Between a pipette's thumb button and its steel plunger rod, a visible tube is needed that slides inside the volume dial and hides the rod. Taking the rod's upper end as zero, the rod is Ø2.6 and knurled for 6 mm and Ø3 below that, and the button seats at +7 with a Ø11.3 spigot, 3.2 mm long, barbed to Ø11.9. The dial's bore widens upward from Ø14.3 to Ø14.8; with the plunger at its highest the dial's rim is at −13.8 and must stay covered, and fully pressed the dial's floor is at −17.7, with a Ø11.2 boss rising from it to −14.8 and two prongs within Ø10.1 to −13. The thumb pushes with up to 40 N, hands and ethanol wipes touch the surface, and output is 20,000 a year.

PP bears ethanol and is soft enough to snap and press together, so the tube is moulded in it.

It reaches 17 mm below the rod's end. That keeps the dial's mouth covered at the top of the range and leaves 0.7 mm above the dial's floor when fully pressed. The outside grows from Ø13.6 at the foot to Ø14.1, which is draft as well as clearance, and the hollow lower end passes over the dial's boss.

A 1.2 mm floor rests on the rod's end, so thumb force does not depend on the press fit. As a disc clamped at its rim it sees about 3 × 40 / (2π × 1.2²) = 13 MPa there. Below it a boss stiffens the middle and grips the knurl with 0.06 mm of interference.

An inner bead of Ø11.4 catches the button's barb. It is ramped both ways, so it also strips off the mould core.

CAD program (build123d, mm):

```python
"""Plunger sleeve, upright, with z = 0 at its foot; the rod's upper end, the brief's zero, is at z = 17.

The _Z constants are heights in the whole pipette, where the foot is at 220 and the rod ends at 237.
"""

from build123d import *

PLUNGER_D = 14
PLUNGER_Z = 220
CAP_Z = 244
ROD_D = 3
ROD_TOP_Z = 237
ROD_KNURL_D = 2.6
ROD_KNURL = 6


def section(*points):
    """Half section of a round piece, from (radius, height) points."""
    return Face(Wire.make_polygon([(r, 0, z) for r, z in points]))


r, top, rod, grip = PLUNGER_D / 2, CAP_Z - PLUNGER_Z, ROD_TOP_Z - PLUNGER_Z, ROD_KNURL_D / 2 - 0.03
with BuildPart() as sleeve:
    revolve(section((5.9, 0), (r - 0.2, 0), (r + 0.05, top), (5.97, top), (5.7, top - 0.7), (5.7, top - 1), (5.97, top - 1.5), (5.9, rod + 1.2), (0, rod + 1.2), (0, rod), (grip, rod),
                    (grip, rod - ROD_KNURL), (ROD_D / 2 + 0.1, rod - ROD_KNURL - 0.5), (2.5, rod - ROD_KNURL - 0.5), (2.65, rod), (5.7, rod)))

result = sleeve.part
```
